Under each of a drone's motors, four round bosses, 6 mm across, end in M2.5 threads at the corners of a 31 mm square. Design the piece that ties their free ends together.

- The motor sits above, centred on the square. Its four M3 screws go in from below, on the square's diagonals, on any circle from 19 to 27 mm. Their heads are 5.7 mm across, with small washers of 6 mm.
- It must be possible to fit and remove the motor with this piece in place.
- Thrust goes into the mount above, not through here.
- It sits at the end of a long arm, so every gram counts.

Six per drone, 1,200 a year. Our router cuts sheet, though not carbon.

With no thrust to carry, this can be a thin flat frame: 1.5 mm phenolic laminate, routed.

Its four corners are 6 mm rounds that match the bosses, with 2.7 mm holes on the 31 mm square. Bars join them: 3.5 mm wide on two sides, 7.5 mm on the other two. The middle is open, which saves mass.

The motor's screws settle the rest. On each diagonal I cut a slot 7 mm wide, its centre line running from 9.5 to 13.5 mm out. An M3 head with its washer passes anywhere on the 19 to 27 mm circles, so the motor comes off with the plate in place. The slots bite into the wider bars but leave 4.2 mm there, still more than the narrow ones. The joints between corners and bars have a 1.6 mm radius for the cutter.

The model, in FreeCAD:

```python
"""Mount plate."""

import math

import FreeCAD as App
import Part
from FreeCAD import Vector

CLEAR = {2: 2.2, 2.5: 2.7, 3: 3.2}
BOSS_D = 6
BOSS_PITCH = 31
BOSSES = [(x * BOSS_PITCH / 2, y * BOSS_PITCH / 2) for x in (-1, 1) for y in (-1, 1)]
MOTOR_CIRCLES = (19, 27)
MOUNT_PLATE_T = 1.5
MOUNT_PLATE_BAR = 3.5
MOTOR_SCREW_ROOM = 7  # the plate under the mount lets an M3 head and its washer pass


def motor_slots(width):
    r = width / 2
    x0, x1 = (d / 2 for d in MOTOR_CIRCLES)
    outline = Part.Wire([
        Part.LineSegment(Vector(x0, -r, 0), Vector(x1, -r, 0)).toShape(),
        Part.Arc(Vector(x1, -r, 0), Vector(x1 + r, 0, 0), Vector(x1, r, 0)).toShape(),
        Part.LineSegment(Vector(x1, r, 0), Vector(x0, r, 0)).toShape(),
        Part.Arc(Vector(x0, r, 0), Vector(x0 - r, 0, 0), Vector(x0, -r, 0)).toShape(),
    ])
    slot = Part.Face(outline).extrude(Vector(0, 0, MOUNT_PLATE_T))
    return [slot.rotated(Vector(0, 0, 0), Vector(0, 0, 1), 45 + 90 * i) for i in range(4)]


def centred_box(length, width):
    return Part.makeBox(length, width, MOUNT_PLATE_T, Vector(-length / 2, -width / 2, 0))


outside = BOSS_PITCH + MOUNT_PLATE_BAR
piece = centred_box(outside, outside)

bosses = []
for x, y in BOSSES:
    boss = Part.makeCylinder(BOSS_D / 2, MOUNT_PLATE_T, Vector(x, y, 0))
    # the seam faces the middle, so it stays inside the plate
    boss.rotate(Vector(x, y, 0), Vector(0, 0, 1), math.degrees(math.atan2(-y, -x)))
    bosses.append(boss)
piece = piece.fuse(bosses).removeSplitter()

# upright edges where the bosses meet the sides
corners = []
for e in piece.Edges:
    c = e.CenterOfMass
    if abs(c.z - MOUNT_PLATE_T / 2) < 0.01 and abs(max(abs(c.x), abs(c.y)) - outside / 2) < 0.01:
        corners.append(e)
piece = piece.makeFillet(1.6, corners)

window = centred_box(BOSS_PITCH - MOUNT_PLATE_BAR, BOSS_PITCH - MOUNT_PLATE_BAR - 8)
window = window.makeFillet(3, [e for e in window.Edges if abs(e.CenterOfMass.z - MOUNT_PLATE_T / 2) < 0.01])
opening = window.fuse(motor_slots(MOTOR_SCREW_ROOM)).removeSplitter()
holes = [Part.makeCylinder(CLEAR[2.5] / 2, MOUNT_PLATE_T, Vector(x, y, 0)) for x, y in BOSSES]
piece = piece.cut([opening] + holes).removeSplitter()

result = piece
Part.show(result)
```
